Tyre repairers will use our handheld extruder to lay a flat ribbon of warm rubber into ground-out injuries as narrow as 25 mm. This job is the nozzle that shapes the ribbon. We need 1,200 a year.

It stands on the end face of a nipple with a 10 mm bore; the face is 20 mm across. A union nut on the nipple's M22 thread pulls it tight. The nut has a 14.3 mm hole through a floor 4 mm thick, and can go on before the nozzle gets its final shape. When it is loosened, the operator must be able to turn the ribbon to any angle.

From the nipple's face there is room for 58 mm before the extruder gets too long. At least 15 kg of rubber an hour passes, at 1.15 g/cm³ and up to 120 °C. Pressure is 100 bar at the inlet and may creep under the seat.

A ribbon nozzle that turns inside a nut wants to be round at one end and flat at the other. So I turn a collared tube from bar, slip the nut on, and press the end flat over a tongue. Stainless 304 is ductile enough for that and doesn't rust.

The tube is 14 mm outside with a 10 mm bore, matching the nipple. Pressed to 6.5 mm thick, it becomes 18.3 mm wide, with an opening of 2.5 × 14.3 mm. In a 25 mm injury that leaves 3.4 mm at each side. At 15 kg/h the ribbon comes out at 3,620 mm³/s ÷ 34.4 mm² = 105 mm/s.

The collar is 19 mm across and 4 mm thick. With 100 bar under all of it, the push is 2.8 kN, and the shear at its root at most 2,800 ÷ (π × 14 × 4) = 16 MPa.

The nozzle is 54 mm long: the last 18 mm are flat, and 46 mm stand clear of the nut. The tip is bevelled at 25°.

The part in build123d (millimetres):

```python
"""Nozzle. A collared tube whose end is pressed flat once the union nut is on it."""

from math import cos, pi, radians, sin
from build123d import *

TUBE_D, TUBE_BORE, NOZZLE_L, ROUND_L, FLAT_L, FLAT_T, BEVEL = 14, 10, 54, 19, 18, 6.5, 25
NOZZLE_COLLAR_D, NOZZLE_COLLAR_L = 19, 4


def polar(radius, angle):
    return radius * cos(radians(angle)), radius * sin(radians(angle))


with BuildPart() as nozzle:
    with BuildSketch(Plane.YZ):
        Circle(NOZZLE_COLLAR_D / 2)
    extrude(amount=NOZZLE_COLLAR_L)
    for d, mode in ((TUBE_D, Mode.ADD), (TUBE_BORE, Mode.SUBTRACT)):
        thick = d - (TUBE_D - FLAT_T)
        wide = thick + pi / 2 * (d - thick)  # the wall keeps its length
        with BuildSketch(Plane.YZ):
            Circle(d / 2)
        extrude(amount=ROUND_L, mode=mode)
        with BuildSketch(Plane.YZ.offset(ROUND_L)):
            Circle(d / 2)
        with BuildSketch(Plane.YZ.offset(NOZZLE_L - FLAT_L)) as flat:
            SlotOverall(wide, thick, rotation=90)
        loft(mode=mode)
        extrude(Plane.YZ.offset(NOZZLE_L - FLAT_L) * flat.sketch_local, amount=FLAT_L, dir=(1, 0, 0), mode=mode)
    split(bisect_by=Plane((NOZZLE_L, FLAT_T / 2, 0), z_dir=(*polar(1, -BEVEL), 0)), keep=Keep.BOTTOM)

result = nozzle.part
```
